A gripper on a robot arm turns endlessly about its own axis, and this wheel drives it. It sits on a 30 mm spindle with a 3 mm parallel key, 8 mm long with round ends. It is driven by a hardened pinion of module 0.8 with 18 teeth, 8 mm wide, at a centre distance of 27.2 mm. Along the spindle there are 9 mm between a circlip and a 30 × 42 mm ball bearing; only the bearing's inner ring turns with the wheel. The torque on the wheel is 8.9 N m, with peaks of 12 N m, in both directions. The gear room is greased and closed. Fifty are needed a year.

Pinion and centre distance settle the teeth: 2 × 27.2 / 0.8 − 18 = 50, on a 40 mm pitch circle. At the 12 N m peak the tooth force is 600 N. Over a face of 8 mm that gives about 230 MPa of root bending, so the wheel is 42CrMo4 with hardened teeth, to match the pinion.

A boss 1 mm high and 33.6 mm across fills the rest of the 9 mm. It touches the bearing's inner ring and stays clear of the outer one. The keyway is open outward through the boss, 3 mm wide and over its whole 1 mm of height. A closed boss would be only 0.4 mm thick there, and broaching or hardening could crack that strip off into the teeth. The key's straight flanks end below the boss, so they lose nothing.

The large bore leaves little metal. Between the keyway and the tooth roots there are 2.6 mm, which is why the key is only 3 mm wide. It takes 800 N at the peak, about 130 MPa on its flank.

The blank is turned, the boss slotted and the keyway broached in line with the slot; the teeth are then hobbed with 0.08 mm of thinning for backlash. After hardening, the bore is ground to fit the spindle.

The model, in FreeCAD:

```python
"""Roll gear."""

import math
import FreeCAD as App
import Part
from FreeCAD import Vector

UP = Vector(0, 0, 1)
KEYS = {3: (3, 1.8, 1.4), 6: (6, 3.5, 2.8), 8: (7, 4, 3.3)}
LEAD_IN = 0.5
ROLL_BEARING = (30, 42, 7)
ROLL_MODULE = 0.8
ROLL_TEETH = 50
ROLL_W = 8
ROLL_BACKLASH = 0.08


def polar(r, angle):
    return Vector(r * math.cos(math.radians(angle)), r * math.sin(math.radians(angle)), 0)


def seat(level, d, depth):
    """A fitting bore with its lead-in."""
    bore = Part.makeCylinder(d / 2, depth, Vector(0, 0, level - depth))
    lead_in = Part.makeCone(d / 2, d / 2 + LEAD_IN, LEAD_IN, Vector(0, 0, level - LEAD_IN))
    return bore.fuse(lead_in)


def keyway(d, width):
    """DIN 6885 way through a hub along z, on its +x side."""
    return Part.makeBox(d / 2 + KEYS[width][2], width, 200, Vector(0, -width / 2, -100))


def gear_face(module, teeth, backlash):
    """Involute teeth of 20 degrees, one of them on +x."""
    pitch, pressure = module * teeth / 2, math.radians(20)
    base, root, tip = pitch * math.cos(pressure), pitch - 1.25 * module, pitch + module

    def half(r):
        rolled = math.acos(min(base / r, 1))
        return math.degrees(math.pi / 2 / teeth - backlash / 2 / pitch + math.tan(pressure) - pressure - math.tan(rolled) + rolled)

    low, edges = max(base, root), []
    for k in range(teeth):
        at = k * 360 / teeth
        rising = [polar(r, at - half(r)) for r in (low, (low + tip) / 2, tip)]
        falling = [polar(r, at + half(r)) for r in (tip, (low + tip) / 2, low)]
        if low > root:
            edges.append(Part.LineSegment(polar(root, at - half(root)), rising[0]).toShape())
        edges.append(Part.Arc(*rising).toShape())
        edges.append(Part.Arc(rising[-1], polar(tip, at), falling[0]).toShape())
        edges.append(Part.Arc(*falling).toShape())
        if low > root:
            edges.append(Part.LineSegment(falling[-1], polar(root, at + half(root))).toShape())
        edges.append(Part.LineSegment(polar(root, at + half(root)), polar(root, at + 360 / teeth - half(root))).toShape())
    return Part.Face(Part.Wire(edges))


gear = gear_face(ROLL_MODULE, ROLL_TEETH, ROLL_BACKLASH).extrude(UP * ROLL_W)
gear = gear.fuse(Part.makeCylinder(33.6 / 2, 1, Vector(0, 0, ROLL_W)))
gear = gear.cut(seat(ROLL_W + 1, ROLL_BEARING[0], ROLL_W + 1))
gear = gear.cut(keyway(ROLL_BEARING[0], 3))
gear = gear.cut(Part.makeBox(17, 3, 2, Vector(0, -1.5, ROLL_W)))  # opens the keyway through the boss, where only a thin strip would stand

result = gear.removeSplitter()
Part.show(result)
```
